Two hangers carry a drone's camera mount below its nose, one on each side, so 300 a year. One part should serve both sides.

Coordinates: y rearward from the rotor centre, z from the ground. The hanger stands upright, fore and aft, against the mount's side.
- Deck ear, underside at z = 293: an M3 screw from above at y = -99.5. The ear is 8 mm wide.
- Bottom plate, underside at z = 261, front edge at y = -80: M3 screws from above at y = -46 and -36.
- Camera mount: an end face 16 mm wide and 9 mm high, with two M3 threads at y = -102.2 and -93.8, z = 229.5.
- A cable clip needs an M3 thread at y = -85, z = 222.5.
- A rotor arm passes close by: from z = 262 to 290, stay forward of y = -93.

A hard landing puts 16 N down on each.

All fixing points lie in one upright plane, so a flat plate does the job: 6 mm 6061 aluminium, laser-cut, then drilled and tapped in a jig. Every cross hole goes right through, so the same plate fits either side.

The mount hangs almost under the deck screw, only 1.5 mm behind it. A straight upright therefore carries the 16 N mostly in tension, under 1 MPa over its 7 x 6 mm section. It ends at y = -96, clear of the arm.

The upright alone would let the mount swing fore and aft. A sloping bar runs back from its foot to the two screws under the bottom plate and braces it.

The 6 mm thickness comes from the screws that enter the plate's edge: an M3 thread keeps 1.5 mm of metal on each side. The foot is 19 x 15 mm and covers the mount's end face. A round lobe beside it gives the cable clip its thread.

The part in CadQuery (millimetres):

```python
"""Hanger. Its plane is y and z of the aircraft; it serves on both sides."""

import cadquery as cq

PITCH = {2: 0.4, 2.5: 0.45, 3: 0.5, 4: 0.7, 6: 1}
CLEAR = {2: 2.4, 2.2: 2.6, 2.5: 2.9, 3: 3.4}
TAP_DEPTH = 6.5
BELLY = 261
BOTTOM_T = 2
BLOCK_H = 30
FLOOR = BELLY + BOTTOM_T
DECK = FLOOR + BLOCK_H
GIMBAL_Y = -98
HANGER_T = 6
HANGER_Y = -99.5
HANGER_BAR = 7
HANGER_LOW, HANGER_FOOT_H, HANGER_FOOT_L, HANGER_SCREWS_Y = 219, 15, 19, (-46, -36)
LEAD_CLIP_AT = (-85, 222.5)
LEAD_CLIP_BOSS = 10
BOX_Z = 221
CROSS_Z = 4
CROSS_H = 9
CROSS_SCREW_Y = 4.2
SIDES = (1, -1)


def tapped(part, points, d, depth):
    """A blind thread, drilled three pitches deeper."""
    part = part.copyWorkplane(cq.Workplane("XY")).pushPoints(points).hole(d, depth)
    return part.pushPoints(points).hole(d - PITCH[d], depth + 3 * PITCH[d])


def side():
    """The workplane on the low x side of the hanger."""
    return cq.Workplane("YZ", origin=(-HANGER_T / 2, 0, 0))


def outline(points):
    """A plate of a closed outline; a third number rounds that corner."""
    plate = side().polyline([p[:2] for p in points]).close().extrude(HANGER_T)
    for y, z, radius in (p for p in points if len(p) == 3):
        plate = plate.edges(cq.selectors.NearestToPointSelector((0, y, z))).fillet(radius)
    return plate


CROSS_SCREWS = [(GIMBAL_Y + s * CROSS_SCREW_Y, BOX_Z + CROSS_Z + CROSS_H / 2) for s in SIDES]
HANGER_TAPS = [(0, HANGER_Y, DECK), *[(0, y, BELLY) for y in HANGER_SCREWS_Y]]


def hanger_foot():
    return (
        side()
        .center(GIMBAL_Y, HANGER_LOW + HANGER_FOOT_H / 2)
        .rect(HANGER_FOOT_L, HANGER_FOOT_H)
        .extrude(HANGER_T)
        .edges("|X")
        .fillet(3)
    )


front, back, knee = HANGER_Y - HANGER_BAR / 2, HANGER_Y + HANGER_BAR / 2, HANGER_LOW + HANGER_FOOT_H
first, last = HANGER_SCREWS_Y[0] - 5, HANGER_SCREWS_Y[1] + 4
hanger = (
    outline([(front, DECK), (front, knee - 8), (GIMBAL_Y + 4, knee - 8), (first + 2, BELLY - 10.5, 4), (last, BELLY - 10.5, 3), (last, BELLY), (first, BELLY),
             (first, BELLY - 3.5, 2.5), (back, knee - 1.5, 2.5), (back, DECK)])
    .union(hanger_foot())
    .union(side().pushPoints([LEAD_CLIP_AT]).circle(LEAD_CLIP_BOSS / 2).extrude(HANGER_T))
    .cut(side().pushPoints([LEAD_CLIP_AT]).circle(3 / 2).extrude(HANGER_T))
    .cut(side().pushPoints(CROSS_SCREWS).circle(CLEAR[3] / 2).extrude(HANGER_T))
)
hanger = tapped(hanger, HANGER_TAPS, 3, TAP_DEPTH)

result = hanger
```
